Each jaw of a brick clamp is a horizontal beam that hangs from three roller blocks. Design the piece between beam and block.

Datum is the beam's inner face, at the height of its middle slot. The beam is 30 mm thick and 90 mm high, and the inner face has 8 mm slots at 0 and 30 mm above and below. The roller block is beyond the beam: its centre is 54 mm outward from the datum and its mounting face, looking down, is 68 mm up. It has four M6 threads in a cross, 76 mm apart outward and 52 mm apart along the beam.

Gripping tips the jaw: each piece takes 32 Nm, plus 140 N of weight. The pads are 190 mm below the datum and give only 3 mm, so the jaw must hardly lean. Brick dust, 72 a year.

The piece starts on the beam's inner face and must pass over its top to reach the block, which is the shape of an angle. It is sawn from 120 x 120 x 12 mm angle in 6061-T6, 160 mm long. One leg covers all three slots; the other passes 11 mm above the beam.

Stiffness sets the 12 mm. Over some 54 mm of free leg, 32 Nm turns it by 32,000 x 54 / (69,000 x 23,040) = 0.001 rad, or about 0.3 mm at the pads. At 6 mm thick this would be eight times as much, most of what the pads can give.

Nine M6 holes, three in line with each slot, spread the tipping load over the thin-walled beam. Four more match the block's cross. All are drilled in a jig. The sawn ends are deburred and the piece is powder-coated.

CAD program (CadQuery, mm):

```python
"""Hanger. Its origin is the angle's outer corner, 12 inward of the brief's datum and 68 above it; x points outward, y down, z along the beam."""

import cadquery as cq

CLEAR = {4: 4.5, 5: 5.5, 6: 6.6, 8: 9, 10: 11, 12: 13.5}
EDGE_BREAK = 0.3  # on cut edges that a hand meets
GUIDE_H = 37
BLOCK_HOLES = [(-38, 0), (38, 0), (0, -26), (0, 26)]
MAST_FOOT = 1405
ADAPTER_T = 15
HEAD_TOP = MAST_FOOT - ADAPTER_T
HEAD_BOTTOM = HEAD_TOP - 90
JAW_Z = 1195
JAW_SLOTS = (-30, 0, 30)
HANGER_LEG, HANGER_T, HANGER_L, HANGER_SCREWS, HANGER_BLOCK = 120, 12, 160, (-55, 0, 55), 66
HANGER_TOP = HEAD_BOTTOM - GUIDE_H


def break_edges(blank):
    """Chamfers both faces of a cut plate, or both ends of a sawn bar."""
    return blank.faces("<Z or >Z").edges().chamfer(EDGE_BREAK)


def angle_bar(w, h, wall, length):
    """Heel on the z axis, centred on its length."""
    return (
        cq.Workplane("XY")
        .polyline([(0, 0), (w, 0), (w, wall), (wall, wall), (wall, h), (0, h)])
        .close()
        .extrude(length / 2, both=True)
    )


HANGER_BLOCK_HOLES = [(HANGER_BLOCK + u, v) for u, v in BLOCK_HOLES]
HANGER_BEAM_HOLES = [(HANGER_TOP - JAW_Z + z, y) for z in JAW_SLOTS for y in HANGER_SCREWS]

block_holes = (
    cq.Workplane("XZ", origin=(0, HANGER_T, 0))
    .pushPoints(HANGER_BLOCK_HOLES)
    .circle(CLEAR[6] / 2)
    .extrude(HANGER_T)
)
beam_holes = (
    cq.Workplane("YZ")
    .pushPoints(HANGER_BEAM_HOLES)
    .circle(CLEAR[6] / 2)
    .extrude(HANGER_T)
)

hanger = (
    break_edges(angle_bar(HANGER_LEG, HANGER_LEG, HANGER_T, HANGER_L))
    .cut(block_holes)
    .cut(beam_holes)
)

result = hanger
```
